We need 12,000 motor frames a year, each to grip a steel stator core 118.2 mm across and 73 mm long, pass on 21.6 N m and shed about 90 W without a fan. From the front end, the core lies between 21 and 94 mm, and the end brackets bear at 0 and 112 mm with 5 mm spigots of 115.97 mm in front and 121.97 mm behind; four M5 bolts run through on a 134 mm circle at 30, 120, 210 and 300 degrees, while M8 screws with 13 mm heads must pass along the outside on a 145 mm circle at the corners of a 130 mm square. A connector housing sits on top, with four M3 screws on a 31.8 mm square centred at 86 mm, and its 23 x 11 mm lead grommet enters at 101.2 mm, an M4 earth screw at 62.5 mm, 8.2 mm left of the middle seen from the front. A 3 mm pin at 84.5 mm enters a notch along the top of the core.

Everything along the frame but its bores and top holes keeps one section, so I extrude it in 6063-T6, which also conducts heat well. The die can form the corner notches, the 6 mm bolt ways and the outside grooves.

The notches have an 11 mm radius, which clears the screw heads by 1.3 mm and still leaves 5.7 mm of wall at the stator.

The seat is bored to 118 mm, 0.2 mm under the core. Aluminium outgrows steel by 1.35 µm per kelvin at this size, so the grip lasts to about 165 °C. At 180 °C the frame opens by 0.44 mm and the core drops in. It stops on a 1 mm shoulder where the bore narrows to 116 mm. The rear bore is 122 mm, so the core passes it freely.

The top has the lead slot, four blind M3 threads that keep the inside sealed, a hole for a 3 mm pin into the core, and an M4 earth thread.

The part in CadQuery (millimetres):

```python
"""Frame. z = 0 is its front end, with z toward the rear and y up.
A name that ends in _AT is a distance behind the motor flange's face, which lies 15.5 mm ahead of that end."""

import math
import cadquery as cq

HALF = 65  # half of the square, and the height of the axis
PITCH = {3: 0.5, 4: 0.7, 5: 0.8, 6: 1}
LEAD_IN = 0.5  # chamfer at the mouth of a fit
BOLT_CIRCLE = 134
BOLT_ANGLES = (30, 120, 210, 300)
FRAME_AT, FRAME_L = 15.5, 112
NOTCH, NOTCH_R, EDGE_R = 42.5, 11, 2.5
SIDE_FALL = 1.8  # the two sides fall away beyond their grooves
GROOVE_W, GROOVE_DEEP, GROOVE_R = 3, 1.4, 0.5
TOP_GROOVES, SIDE_GROOVES = (24.5, 30.5, 36.5), (20.5, 26.5)
FRONT_BORE_D, STATOR_SEAT_D, REAR_BORE_D, BOLT_WAY_D = 116, 118, 122, 6
SPIGOT_L = 5
LEAD_SLOT_W, LEAD_SLOT_L, LEAD_SLOT_R, LEAD_SLOT_AT = 23, 11, 3.5, 116.7
PIN_D = 3
PIN_AT = 100
EARTH_X = 8.2
EARTH_AT = 78
POWER_AT = 101.5
POWER_HOLES = 31.8
CORE_AT = 36.5
PEDESTAL_TAP = (3, 5.5, 6.3)


def slope(degrees):
    return math.tan(math.radians(degrees))


def polar(r, degrees):
    return r * math.cos(math.radians(degrees)), r * math.sin(math.radians(degrees))


def spun(point, degrees):
    c, s = polar(1, degrees)
    return point[0] * c - point[1] * s, point[0] * s + point[1] * c


def square(side):
    return [(x * side / 2, y * side / 2) for x, y in ((1, 1), (-1, 1), (-1, -1), (1, -1))]


def outline(corners):
    """A closed wire through corners (x, y, radius)."""
    face = cq.Face.makeFromWires(cq.Wire.makePolygon([cq.Vector(x, y, 0) for x, y, _ in corners], close=True))
    for radius in sorted({c[2] for c in corners}):
        spots = [c[:2] for c in corners if c[2] == radius]
        face = face.fillet2D(radius, [v for v in face.Vertices() if any(math.dist((v.X, v.Y), s) < 1e-4 for s in spots)])
    return face.outerWire()


def turned(corners):
    """A round feature from its half section (radius, z), revolved about z."""
    return cq.Workplane("XZ").polyline(corners).close().revolve(360, (0, 0, 0), (0, 1, 0))


def blind_thread(size, threaded, drilled):
    """What drill and tap take away, from z = 0 down."""
    core = (size - PITCH[size]) / 2
    return turned([(0, 0), (size / 2, 0), (size / 2, -threaded), (core, -threaded), (core, -drilled), (0, -drilled - core * slope(31))])


def body_corners():
    """The notched square of the frame, anticlockwise."""

    def side(places, fall):
        corners = []
        for middle in sorted([*places, *[-p for p in places]]):
            a, b = middle - GROOVE_W / 2, middle + GROOVE_W / 2
            corners += [(HALF, a, GROOVE_R), (HALF - GROOVE_DEEP, a, GROOVE_R), (HALF - GROOVE_DEEP, b, GROOVE_R), (HALF, b, GROOVE_R)]
        return [(HALF - fall, -NOTCH, EDGE_R), *corners, (HALF - fall, NOTCH, EDGE_R), (NOTCH, NOTCH, NOTCH_R)]

    return [(*spun(c, 90 * k), c[2]) for k in range(4) for c in (side(TOP_GROOVES, 0) if k % 2 else side(SIDE_GROOVES, SIDE_FALL))]


REAR_BORE_END = FRAME_L - SPIGOT_L - 3 * LEAD_IN
FRAME_BORE_CORNERS = [(REAR_BORE_D / 2 + LEAD_IN, FRAME_L), (REAR_BORE_D / 2, FRAME_L - 2 * LEAD_IN), (REAR_BORE_D / 2, REAR_BORE_END), (STATOR_SEAT_D / 2 + LEAD_IN, REAR_BORE_END),
                      (STATOR_SEAT_D / 2, REAR_BORE_END - 3 * LEAD_IN), (STATOR_SEAT_D / 2, CORE_AT - FRAME_AT),
                      (FRONT_BORE_D / 2, CORE_AT - FRAME_AT), (FRONT_BORE_D / 2, 2 * LEAD_IN), (FRONT_BORE_D / 2 + LEAD_IN, 0)]
PEDESTAL_SCREWS = [(x, POWER_AT + y) for x, y in square(POWER_HOLES)]
TOP_HOLES_DEEP = 12

top = cq.Plane(origin=(0, HALF, -FRAME_AT), xDir=(1, 0, 0), normal=(0, -1, 0))

frame = cq.Workplane("XY").add(outline(body_corners())).toPending().extrude(FRAME_L)
bolt_ways = (
    cq.Workplane("XY")
    .pushPoints([polar(BOLT_CIRCLE / 2, a) for a in BOLT_ANGLES])
    .circle(BOLT_WAY_D / 2)
    .extrude(FRAME_L)
)
frame = frame.cut(bolt_ways).cut(turned([(0, FRAME_L), *FRAME_BORE_CORNERS, (0, 0)]))

lead_slot = (
    cq.Workplane(top)
    .center(0, LEAD_SLOT_AT)
    .rect(LEAD_SLOT_W, LEAD_SLOT_L)
    .extrude(TOP_HOLES_DEEP)
    .edges("|Y")
    .fillet(LEAD_SLOT_R)
)
earth_hole = cq.Workplane(top).center(EARTH_X, EARTH_AT).circle(4 / 2).extrude(TOP_HOLES_DEEP)
pin_hole = cq.Workplane(top).center(0, PIN_AT).circle(PIN_D / 2).extrude(TOP_HOLES_DEEP)
frame = frame.cut(lead_slot).cut(earth_hole).cut(pin_hole)

pedestal_thread = blind_thread(*PEDESTAL_TAP).rotate((0, 0, 0), (1, 0, 0), -90)
for x, at in PEDESTAL_SCREWS:
    frame = frame.cut(pedestal_thread.translate((x, HALF, at - FRAME_AT)))

result = frame
```
